Between the moving tip of a gauge's pressure tube and the crank that turns its pointer gear, this piece passes on a pull of about 0.1 N. At rest its two pins, 1.95 mm in diameter and with 1.4 mm between the faces that hold it, stand 28.12 mm apart; the upper pin rises 2.25 mm while the lower swings 11.5° to each side on a 5.65 mm crank, whose 2 mm shaft stands beside it and has 0.04 mm of play in its bearings. The effective length must be trimmed on the calibration bench by up to 1.5 mm either way, with the movement in place and the case still off; on the side away from the crank's shaft 18 mm is free at mid-length. It works in glycol, and 20,000 are needed each year.

A slotted or threaded link could be trimmed too, but it adds a screw that can work loose. Here a U-shaped bow in the middle does it: pliers open or close the bow, and the length changes by up to 2 mm either way. The bow reaches 9.8 mm to the free side.

The link is blanked from 1 mm brass C260, which bends without cracking and leaves 0.4 mm of end play on the pins. The strip is 1.6 mm wide, plenty for 0.1 N and easy to bend.

Eyes of 4.6 mm leave 1.3 mm round the holes and pass more than 2 mm from the crank's shaft. Both holes are reamed to 2.0 mm in one jig, for 0.05 mm of play. They stand 28.05 mm apart, which is 28.12 less this play and the 0.02 mm that the crank's shaft can shift toward the upper pin, so the link is taut at rest and the pointer responds early.

The model, in build123d:

```python
"""Link."""

from math import cos, radians, sin
from build123d import *

def polar(radius, angle):
    return Vector(radius * cos(radians(angle)), radius * sin(radians(angle)))


STEM_Y = -30  # EN 837-1 lower back connection
TUBE_SEAT_Y = 9
COIL_R = 12
COIL_ANGLE = 1260
TUBE_FOOT, TUBE_LEAN, TUBE_RISER, TUBE_LEG = 12, 90, 16, 49
TUBE_START = Vector(0, STEM_Y + TUBE_SEAT_Y)
RISER_HEADING = 90 + TUBE_LEAN
RISER_START = TUBE_START + Vector(-COIL_R, TUBE_FOOT) + polar(COIL_R, TUBE_LEAN)
COIL_CENTRE = RISER_START + polar(TUBE_RISER, RISER_HEADING) + polar(COIL_R, RISER_HEADING - 90)
LEG_HEADING = RISER_HEADING - COIL_ANGLE
TUBE_TIP = COIL_CENTRE + polar(COIL_R, LEG_HEADING + 90) + polar(TUBE_LEG, LEG_HEADING)
LUG_REACH = 8
MODULE = 0.3
PINION_TEETH = 12
SECTOR_TEETH = 144
PLAY = 0.04
CRANK = 5.65
LINK_T, LINK_W, LINK_EYE_D, LINK_HOLE = 1, 1.6, 4.6, 2  # reamed holes
BOW_W, BOW_L = 6, 6  # bending the link's bow sets its length by 2 each way, and so where the sector leaves its stop
RIVET_PLAY = 0.05
RATIO = SECTOR_TEETH / PINION_TEETH
POINTER_TRAVEL = 275  # from stop to stop
SECTOR_TRAVEL = POINTER_TRAVEL / RATIO
ARBOR = Vector(MODULE * (PINION_TEETH + SECTOR_TEETH) / 2, 0)
CRANK_PIN = ARBOR + polar(CRANK, -SECTOR_TRAVEL / 2)
TIP_PIN = TUBE_TIP + polar(LUG_REACH, LEG_HEADING)
PIN_SPAN = (TIP_PIN - CRANK_PIN).length
LINK_L = PIN_SPAN - RIVET_PLAY - PLAY / 2  # taut at rest: less the play on the pins and the shift of the crank's shaft in its bearings

with BuildPart() as link:
    with BuildSketch() as plan:
        Rectangle(LINK_L, LINK_W)
        for width, mode in ((BOW_W + LINK_W, Mode.ADD), (BOW_W - LINK_W, Mode.SUBTRACT)):
            with Locations((0, -BOW_L)):
                Rectangle(width, BOW_L + LINK_W / 2, align=(Align.CENTER, Align.MIN), mode=mode)
                Circle(width / 2, mode=mode)
        with GridLocations(LINK_L, 0, 2, 1):
            Circle(LINK_EYE_D / 2)
        fillet([v for v in plan.vertices() if abs(abs(v.Y) - LINK_W / 2) < 0.01], LINK_W / 2)
        with GridLocations(LINK_L, 0, 2, 1):
            Circle(LINK_HOLE / 2, mode=Mode.SUBTRACT)
    extrude(amount=LINK_T)

result = link.part
```
